In a glider's flooded nose an oil bladder stands on the bow cap. One part must clamp it, shield it and carry the sensors. Distances run ahead of the cap; heights are from the hull's axis.

- Bladder: 104 mm across and 82 high when full, rubber flange 118 x 3, to be sealed on the cap. Six M4 threads, evenly spaced on a 63.5 radius, one of them straight to port.
- Sensors hang at 120, 172 and 211, their tops 16 below the axis: two M4 screws 22 apart across the hull, and a 9 mm stem upwards. Allow 2 kg in all.
- A probe with an M10 stud seats at 80 ahead, 64 to port and 45 below.
- Trim discs, 0.42 kg, on an M5 stud 42 above, starting at 100.

The nose leaves a radius of 78 at 140 and 46 at 215. Water must follow the bladder freely. Sea water, twelve a year.

Cage, clamp and shelf in one piece would need a costly mould. Printed in PA12 it needs none, and it doesn't corrode.

The cage is a dome, 108 mm inside, with 3 mm side walls, which gives the full bladder 2 mm at the sides and 4 mm on top. Twelve 18 mm holes let the water in and out. Its flange, 138 mm across and 8 mm thick, has a recess 2.4 mm deep for the 3 mm rubber: a squeeze of 0.6 mm, or a fifth, set by the flange meeting the cap.

The shelf is 6 mm thick and narrows from 84 to 40 mm to follow the nose. With all 20 N at the last sensor it sees 5.5 MPa at the first sensor's holes, before counting the two ribs above. Holes of 10 mm pass the stems.

A lug, 8 mm thick, holds the probe, and a boss with a threaded insert takes the trim stud. It prints standing on its flange.

The model, in CadQuery:

```python
"""Bladder guard. z runs ahead from the cap's face; from the hull's axis x runs to port and y up."""

import math
import cadquery as cq

FORE_PORT_R = 78
PORT_THREAD = 10
FORE_PORT_ANGLES = {"camera": 20, "compass": 135, "altimeter": 160, "anode": 200, "probe": 325}
SKIN = 3
BLADDER_FLANGE = (118, 3)
SQUEEZE = 0.6
GUARD_BORE, GUARD_H, GUARD_FLANGE, GUARD_SCREW_R = 108, 90, (138, 8), 63.5
SHELF_Z, SHELF_T, SHELF_END, SHELF_W, SHELF_RIB = -16, 6, 228, (84, 40), 10
ALTIMETER, CAMERA, SENSOR_PITCH = (120, 48, 46), (172, 34, 38), 22  # distance from the cap, diameter, height
COMPASS = (211, 34, 18)  # likewise
PROBE_SEAT, PROBE_LUG = 80, (22, 8)  # the seat's distance from the cap; the lug's width and thickness
FORE_TRIM_Z = 42
TRIM_BOSS = (14, 10)
CLEAR = {3: 3.4, 4: 4.5, 5: 5.5, 10: 10.5}


def polar(r, angle):
    return r * math.cos(math.radians(angle)), r * math.sin(math.radians(angle))


def circle_of(r, count, start=0):
    return [polar(r, start + 360 * k / count) for k in range(count)]


GUARD_SCREWS = circle_of(GUARD_SCREW_R, 6)
FORE_PORTS = {name: polar(FORE_PORT_R, angle) for name, angle in FORE_PORT_ANGLES.items()}
SENSOR_SCREWS = [(x, s[0]) for s in (ALTIMETER, CAMERA, COMPASS) for x in (-SENSOR_PITCH / 2, SENSOR_PITCH / 2)]


def dome(d, height, corner):
    return cq.Workplane("XY").circle(d / 2).extrude(height).faces(">Z").edges().fillet(corner)


root = GUARD_H - 1

flange = (
    cq.Workplane("XY")
    .circle(GUARD_FLANGE[0] / 2)
    .pushPoints(GUARD_SCREWS)
    .circle(CLEAR[4] / 2)
    .extrude(GUARD_FLANGE[1])
)

# sensor shelf
shelf = (
    cq.Workplane("XZ", origin=(0, SHELF_Z, 0))
    .polyline([(-SHELF_W[0] / 2, root), (SHELF_W[0] / 2, root), (SHELF_W[1] / 2, SHELF_END), (-SHELF_W[1] / 2, SHELF_END)])
    .close()
    .extrude(-SHELF_T)
    .pushPoints(SENSOR_SCREWS)
    .hole(CLEAR[4])
    .pushPoints([(0, sensor[0]) for sensor in (ALTIMETER, CAMERA, COMPASS)])
    .hole(10)
)
for s in (-1, 1):
    rib = (
        cq.Workplane("YZ", origin=(s * (SHELF_W[1] / 2 - 2), 0, 0))
        .polyline([(SHELF_Z + 1, root), (SHELF_RIB, root), (SHELF_Z + 1, SHELF_END - 10)])
        .close()
        .extrude(SKIN / 2, both=True)
    )
    shelf = shelf.union(rib)

# the conductivity probe's lug
lug = (
    cq.Workplane("XY", origin=(0, 0, PROBE_SEAT))
    .pushPoints([polar(FORE_PORT_R / 2, FORE_PORT_ANGLES["probe"])])
    .slot2D(FORE_PORT_R + PROBE_LUG[0], PROBE_LUG[0], FORE_PORT_ANGLES["probe"])
    .extrude(-PROBE_LUG[1])
    .pushPoints([FORE_PORTS["probe"]])
    .hole(CLEAR[PORT_THREAD])
)

trim = cq.Workplane("XY", origin=(0, FORE_TRIM_Z, GUARD_H + TRIM_BOSS[1]))

guard = (
    dome(GUARD_BORE + 2 * SKIN, GUARD_H, 10)
    .union(flange)
    .union(shelf)
    .union(lug)
    .union(trim.circle(TRIM_BOSS[0] / 2).extrude(-(TRIM_BOSS[1] + 2)))
    .cut(trim.circle(6 / 2).extrude(-(TRIM_BOSS[1] + 1)))
    .cut(dome(GUARD_BORE, GUARD_H - 4, 7))
    .cut(cq.Workplane("XY").circle((BLADDER_FLANGE[0] + 1) / 2).extrude(BLADDER_FLANGE[1] - SQUEEZE))
)

# flood holes
flood = cq.Workplane("XZ").pushPoints([(0, 28), (0, 60)]).circle(18 / 2).extrude(GUARD_BORE / 2 + 5, both=True)
for a in (0, 60, 120):
    guard = guard.cut(flood.rotate((0, 0, 0), (0, 0, 1), a))

result = guard
```
